Between the cabin and the head of a delivery robot runs a collar that closes the gap over the doors and carries a light ring. Positions are from the robot's centre, y rearwards; heights from the tops of its four posts.
- Cabin outline: 440 mm wide, y −297 to 293.5, corner radii 82 in front and 63 behind.
- Posts: 12 mm, M5 threads, at x ±196, y −150 and 170.
- Doors: top edge at −139, must swing free.
- Side skins: outside the collar from y −198 back, top edge at −21, upper front corner rounded to 60 mm.
- Light ring: its underside lies at +3.2; ahead of y −191 it falls at 44 degrees, to −99 at the front, with the bend rounded to 67 mm. It leans in by 1.4 degrees, so it starts 1.5 mm inside the outline at the front and 4 mm inside where it lies level. It is 9.5 mm deep.
- Leads and hands must pass through the middle.
- 1,500 a year.

The collar is seen only over the doors and in a 24 mm strip above the skins, so its depth varies. In front it comes down to 3 mm above the doors. Behind the skins it is just a band that laps 11 mm below their top edge, which hides the joint without wasted plastic.

I mould it in ABS with a 3.2 mm wall. The top turns inwards as a ledge, level behind and sloping down at the front with the light ring, which lies on it. At the sides the ledge reaches in to 186 mm from the middle. That leaves room for the ring and, inside it, for flanged M5 screws on the posts. Their 5.5 mm holes take up some shrinkage. The ledge's underside meets the posts at zero height.

The opening left inside is 372 by 532 mm, for leads and hands. The walls lean in by 1.4 degrees, which frees the moulding from its tool.

The part in build123d (millimetres):

```python
"""Collar. Here z counts from the floor; the tops of the posts, from which the brief gives heights, lie at z = 1228."""

import math
from functools import cache
from build123d import *

WALL = 3
CLEAR = {3: 3.4, 4: 4.5, 5: 5.5, 6: 6.6, 8: 9}  # clearance holes, ISO 273 medium
LINE_HEIGHT = 5.6
CABIN_HALF, CABIN_R = 220, 82  # the front corners of sill, doors and collar share this radius
COLLAR_Z, COLLAR_FRONT, COLLAR_BACK, COLLAR_R, COLLAR_LEAN = 1092, -297, 293.5, (CABIN_R, 63), 0.025
COLLAR_BAND_Z = 1196  # its lower edge behind the skins
HEAD_LINE = [(-400, 1046), (-191, 1234, 70), (400, 1234)]
HEAD_LINE_FOOT = [(HEAD_LINE[0][0], HEAD_LINE[0][1] - 12), *HEAD_LINE[1:]]  # the line widens downward under the screen
WELL_FLOOR = 1231
HEAD_POST_TOP = WELL_FLOOR - WALL
COLLAR_SCREWS = [(x, y) for x in (196, -196) for y in (-150, 170)]
CUT = dict(mode=Mode.SUBTRACT)


def rounded(u0, u1, v0, v1, r0=0, r1=None):
    """A rectangle with radius r0 at its two corners on v0 and r1 at those on v1."""
    r1 = r0 if r1 is None else r1
    return [(u1, v0, r0), (u1, v1, r1), (u0, v1, r1), (u0, v0, r0)]


def outline(corners, inset=0.0, closed=True):
    """The wire through the corners, each side moved inward by inset."""
    points = [Vector(*c[:2]) for c in corners]
    hand = math.copysign(1, sum(a.cross(b).Z for a, b in zip(points, points[1:] + points[:1])))
    runs = []
    for k, (point, corner) in enumerate(zip(points, corners)):
        a, b = (point - points[k - 1]).normalized(), (points[(k + 1) % len(points)] - point).normalized()
        turn = math.atan2(a.cross(b).Z, a.dot(b))
        point += Vector(-a.Y - b.Y, a.X + b.X) * (hand * inset / (1 + a.dot(b)))
        radius = max(corner[2] - inset * hand * math.copysign(1, turn), 0) if corner[2:] and corner[2] else 0
        reach = radius * math.tan(abs(turn) / 2)
        runs.append((point - a * reach, point + (b - a).normalized() * (radius / math.cos(turn / 2) - radius) if radius else None, point + b * reach))
    edges = []
    for k, (start, middle, end) in enumerate(runs):
        if middle is not None:
            edges.append(Edge.make_three_point_arc(start, middle, end))
        if (closed or k < len(runs) - 1) and (runs[(k + 1) % len(runs)][0] - end).length > 1e-6:
            edges.append(Edge.make_line(end, runs[(k + 1) % len(runs)][0]))
    return Wire(edges)


def prism(corners, start, end, inset=0.0, draft=0.0, on=Plane.XY):
    """The outline carried along the normal of a plane; with draft (degrees) it narrows toward the end."""
    first = on.offset(start) * outline(corners, inset)
    if not draft:
        return Solid.extrude(Face(first), on.z_dir * (end - start))
    return Solid.make_loft([first, on.offset(end) * outline(corners, inset + abs(end - start) * math.tan(math.radians(draft)))], ruled=True)


def rod(d, start, end, draft=0.0):
    """A cylinder between two points; with draft it widens toward the end."""
    run = Vector(end) - Vector(start)
    axis = Plane(start, z_dir=run)
    return Solid.make_cone(d / 2, d / 2 + run.length * math.tan(math.radians(draft)), run.length, axis) if draft else Solid.make_cylinder(d / 2, run.length, axis)


def rods(d, places, z0, z1, draft=0.0):
    """Upright cylinders, for holes and bosses."""
    return [rod(d, (x, y, z0), (x, y, z1), draft) for x, y in places]


def below(line, lift=0.0):
    """All that lies under a line of the side view, raised square to itself by lift."""
    return prism([*line, (line[-1][0], -200), (line[0][0], -200)], -400, 400, -lift, on=Plane.YZ)


GAP = LINE_HEIGHT / 2
COLLAR_PLAN = rounded(-CABIN_HALF, CABIN_HALF, COLLAR_FRONT, COLLAR_BACK, *COLLAR_R)
COLLAR_DRAFT = math.degrees(math.atan(COLLAR_LEAN))


def collar_reliefs():
    """Behind the skins the collar is only a band; over the doors its front edge is chamfered, only as deep as the wall allows."""
    return [prism([(-187, COLLAR_Z - 20), (-183, COLLAR_BAND_Z, 50), (330, COLLAR_BAND_Z), (330, COLLAR_Z - 20)], -300, 300, on=Plane.YZ),
            prism([(COLLAR_FRONT + 2.1, COLLAR_Z - 2), (COLLAR_FRONT + 0.2, COLLAR_Z + 20), (-330, COLLAR_Z + 20), (-330, COLLAR_Z - 2)], -300, 300, on=Plane.YZ)]


def collar_body(inset):
    return prism(COLLAR_PLAN, COLLAR_Z - inset, 1240, inset, COLLAR_DRAFT) & below(HEAD_LINE_FOOT, -GAP - inset)


@cache
def make_collar():
    with BuildPart() as collar:
        add(collar_body(0))
        add([collar_body(WALL + 0.2), *collar_reliefs()], **CUT)
        add(prism(rounded(-186, 186, -268, 264, 50, 40), 1240, COLLAR_Z, 0, -1), **CUT)
        add(rods(CLEAR[5], COLLAR_SCREWS, HEAD_POST_TOP - 1, 1240), **CUT)
    return collar.part


result = make_collar()
```
